- Lower half of a swivelling wheel housing under a floor robot. It keeps the wheel set in, and the user takes it off to remove hair.
- Datum: swivel axis, z from the floor, x along the axle.
- Upper half: joint at z 10, outer radius 20. Collars 3.6 in diameter reach 1 down at (0, ±13.5), with pilots for 2.3 × 8 screws.
- Axle at z 10: 2 mm in diameter to x ±8.9, then 1.6 to x ±17.
- Wheels: 20 in diameter, 5 wide, at x ±12; hubs from x ±8.9 to ±14.5.
- A gear, 14.2 in diameter, turns on the axle inside x ±7.3.
- The surrounding well has a radius of 21 and ends 1.2 above the floor; stay above that edge.
- The robot's weight goes into the upper half; this one holds the wheels when the robot is lifted.
- 200,000 a year.

Hair decides the layout: the housing splits in the axle's plane, and both screws go in from below, so the wheel set lifts out once this half is off. Since it carries little more than the wheels' own weight, plain ABS will do, injection moulded with 1.2 walls.

Its underside lies at z 1.5, 0.3 above the well's edge, which therefore meets an obstacle first. The floor's inside is at z 2.7 and clears the gear by 0.2. Slots of 6 × 15.2 let the wheels through with 0.5 at each side.

Two cheeks, 1.4 thick at the foot and 1.2 at the axle, stand between gear and wheels. They hold half bearings of 2.1 and leave the hubs 0.2 of end play. Short outer walls support the thin axle ends in 1.7. The screw heads sit deep in 4.8 holes, at z 7.8, clear of the floor. Recesses of 3.8 fit over the upper half's collars and line up the bearing halves.

The model, in CadQuery:

```python
"""Turret bottom. Its two screws go in from below, so that it comes off to clear the wheels of hair."""

from math import radians, tan
import cadquery as cq

DRAFT = 1
WALL = 1.4
THIN = 1.2
GAP = 0.2
LEAD = 0.3
CLEAR_D = 2.5
SPIGOT_D = 3.6
SPIGOT_H = 1
EAR_T = 2.2
TURRET_R = 20
TURRET_LOW_Z = 1.5
TURRET_SCREWS = [(0, -13.5), (0, 13.5)]
WHEEL_D = 20
WHEEL_W = 5
WHEEL_HUB_W = 6.2
TRACK = 24
AXLE_Z = WHEEL_D / 2
AXLE_L = 34
CHEEK_X = 7.5
SHAFT_D = 2
RUN_BORE = 2.1
END_D = 1.6  # stepped shaft ends, so that no gear is pushed over another's knurl


def lean(height, angle=DRAFT):
    return abs(height) * tan(radians(angle))


def turned(profile):
    """Revolves a profile of (r, z) about the upright axis."""
    return cq.Workplane("XZ").polyline(profile).close().revolve(360, (0, 0, 0), (0, 1, 0))


floor = TURRET_LOW_Z + THIN
edge = TURRET_R - lean(AXLE_Z - TURRET_LOW_Z)
outer = (TRACK + WHEEL_HUB_W) / 2 + GAP
depth = AXLE_Z - floor

# A cup up to the axle's plane
cup = turned([
    (0, TURRET_LOW_Z),
    (edge, TURRET_LOW_Z),
    (TURRET_R, AXLE_Z),
    (TURRET_R - THIN, AXLE_Z),
    (edge - THIN - 0.2, floor),
    (0, floor),
]).edges("<Z").fillet(1.5)

# Two cheeks, ending within the cup's wall, and the outer bearings
inside = cq.Workplane("XY", origin=(0, 0, floor))
cheek_x = CHEEK_X + THIN / 2
cheeks = (
    inside.pushPoints([(cheek_x, 0), (-cheek_x, 0)])
    .rect(THIN + 0.2, 2 * TURRET_R)
    .extrude(depth, taper=0.7)
    .intersect(inside.circle(TURRET_R - 1).extrude(depth))
)
bearing_x = outer + (WALL - 0.1) / 2
bearings = (
    inside.pushPoints([(bearing_x, 0), (-bearing_x, 0)])
    .rect(WALL + 0.1, 7)
    .extrude(depth, taper=0.7)
)

# Wheel slots through the floor
slots = (
    cq.Workplane("XY", origin=(0, 0, TURRET_LOW_Z))
    .pushPoints([(TRACK / 2, 0), (-TRACK / 2, 0)])
    .rect(WHEEL_W + 1, 15.2)
    .extrude(THIN)
)

# The axle's half bearings
axle = cq.Workplane("YZ", origin=(0, 0, AXLE_Z))
run = axle.circle(RUN_BORE / 2).extrude(TRACK / 2, both=True)
ends = axle.circle((END_D + RUN_BORE - SHAFT_D) / 2).extrude(AXLE_L / 2 + LEAD, both=True)

half = cup.union(cheeks).union(bearings).cut(slots).cut(run).cut(ends)

# Screw posts, each with a recess for a spigot above and for the screw's head below
post = turned([(0, floor), (3.5 + lean(depth), floor), (3.5, AXLE_Z), (0, AXLE_Z)])
spigot_r = (SPIGOT_D + GAP) / 2
spigot_z = AXLE_Z - SPIGOT_H - 0.1
ear_z = AXLE_Z - EAR_T
screw_hole = turned([
    (0, AXLE_Z),
    (spigot_r + LEAD, AXLE_Z),
    (spigot_r, AXLE_Z - LEAD),
    (spigot_r, spigot_z),
    (CLEAR_D / 2, spigot_z),
    (CLEAR_D / 2, ear_z),
    (2.4, ear_z),
    (2.4 + lean(ear_z - TURRET_LOW_Z), TURRET_LOW_Z),
    (0, TURRET_LOW_Z),
])
for x, y in TURRET_SCREWS:
    half = half.union(post.translate((x, y, 0))).cut(screw_hole.translate((x, y, 0)))

result = half
```
